- Feeds current from a circuit board to a turning metal rod in a toy.
- Datum: the board's top face, directly below the rod's axis.
- Rod: 3.4 mm across, axis 7.3 mm up, bright metal at the contact. It turns at 600 rpm, 0.11 m/s at its surface.
- Board: 0.8 mm thick, with two 0.6 mm solder holes, 1.3 mm apart along the rod and 0.58 mm to one side of the datum.
- Current 0.16 A at 3.7 V, without flicker.
- Contact force about 0.4 N: more would brake the ring drive, less would let it bounce.
- The rod is lowered in from above after soldering.
- Indoors, no service.
- Two per toy, 200,000 a year.

One strip of metal can be terminal, spring and contact together. Phosphor bronze solders, springs and conducts well enough for 0.16 A; gold plating keeps the contact clean at this light force. Stamping suits small bent parts in this number.

The strip is 0.15 mm thick and 1.8 mm wide. Two 0.5 mm tabs enter the board, and a flat foot 1.35 mm long sets the angle before soldering. From there the leaf rises beside the rod, leaning 6° toward it as fitted. It is formed to lean 0.8 mm further in. At about 0.55 N/mm that gives 0.4 N, with some 400 MPa at the heel, which hard bronze withstands.

The tabs' bends have an inside radius of 0.15 mm, half that of the other bends. At 0.3 mm they would foul the rims of the round holes by 0.05 mm at the tabs' corners, and the foot couldn't lie quite flat. That could tip the leaf up to 2° away from the rod, 0.25 mm at the contact, and cost about 0.1 N. At 0.15 mm, less than 0.001 mm of the overlap is left. Hard bronze takes so tight a bend, one thickness of the strip, if the leaf is cut along the rolling direction.

A 0.3 mm slit splits the upper part into a fork, so one finger can stay on the rod if the other bounces. The top flares outward by 40°, so the rod pushes the leaf aside as it comes down.

CAD program (CadQuery, mm):

```python
"""Brush. A forked leaf that leans on a rod. Two tabs place it, its foot lies flat on the board and sets the lean, and the flared lips let the rod in from above.
Drawn as fitted, not as formed. The origin is on the board's top face, 0.15 mm along the foot and 0.91 mm beside the datum: the rod's axis runs along x at y = -0.91, z = 7.3."""

import math
import cadquery as cq

TOP = 32.8
BRUSH_W = 1.8
BRUSH_T = 0.15
BRUSH_TAB = 0.5
BRUSH_TAIL = 1
BRUSH_BEND = 0.3
BRUSH_TOE = 0.15  # the tabs' bends are tighter, to clear the rims of their holes
BRUSH_SLIT = 0.3
BRUSH_FORK = 4.5
BRUSH_FOOT = 1.35
BRUSH_LEAN = 6
BRUSH_LEAF = 7.6
BRUSH_FLARE = 40
BRUSH_LIP = 2.2
BRUSH_R = BRUSH_BEND + BRUSH_T / 2


def polar(radius, angle):
    return radius * math.cos(math.radians(angle)), radius * math.sin(math.radians(angle))


def chord(radius, start, end):
    """The step from one angle to another on a circle."""
    (x0, y0), (x1, y1) = polar(radius, start), polar(radius, end)
    return x1 - x0, y1 - y0


rise = 90 + BRUSH_LEAN
flare = rise - BRUSH_FLARE
heel_top = BRUSH_T / 2 + BRUSH_R + polar(BRUSH_R, BRUSH_LEAN)[1]
fork = heel_top + polar(BRUSH_FORK, BRUSH_LEAN)[0]

leaf = (
    cq.Workplane("YZ")
    .moveTo(-BRUSH_BEND - BRUSH_T, -BRUSH_TAIL)
    .lineTo(-BRUSH_BEND - BRUSH_T, -BRUSH_TOE)
    .tangentArcPoint(chord(BRUSH_TOE + BRUSH_T, 180, 90))
    .line(BRUSH_FOOT, 0)
    .tangentArcPoint(chord(BRUSH_BEND, -90, BRUSH_LEAN))
    .polarLine(BRUSH_LEAF, rise)
    .tangentArcPoint(chord(BRUSH_BEND + BRUSH_T, rise + 90, flare + 90))
    .polarLine(BRUSH_LIP, flare)
    .polarLine(BRUSH_T, flare - 90)
    .polarLine(BRUSH_LIP, flare + 180)
    .tangentArcPoint(chord(BRUSH_BEND, flare + 90, rise + 90))
    .polarLine(BRUSH_LEAF, rise + 180)
    .tangentArcPoint(chord(BRUSH_BEND + BRUSH_T, BRUSH_LEAN, -90))
    .line(-BRUSH_FOOT, 0)
    .tangentArcPoint(chord(BRUSH_TOE, 90, 180))
    .lineTo(-BRUSH_BEND, -BRUSH_TAIL)
    .close()
    .extrude(BRUSH_W / 2, both=True)
)

tab_gap = cq.Workplane(origin=(0, -1, -2)).box(
    BRUSH_W - 2 * BRUSH_TAB, 1 + BRUSH_T, 3, centered=(True, False, False)
)
slit = cq.Workplane(origin=(0, -3, fork)).box(
    BRUSH_SLIT, 6, TOP - fork, centered=(True, False, False)
)

result = leaf.cut(tab_gap).cut(slit)
```
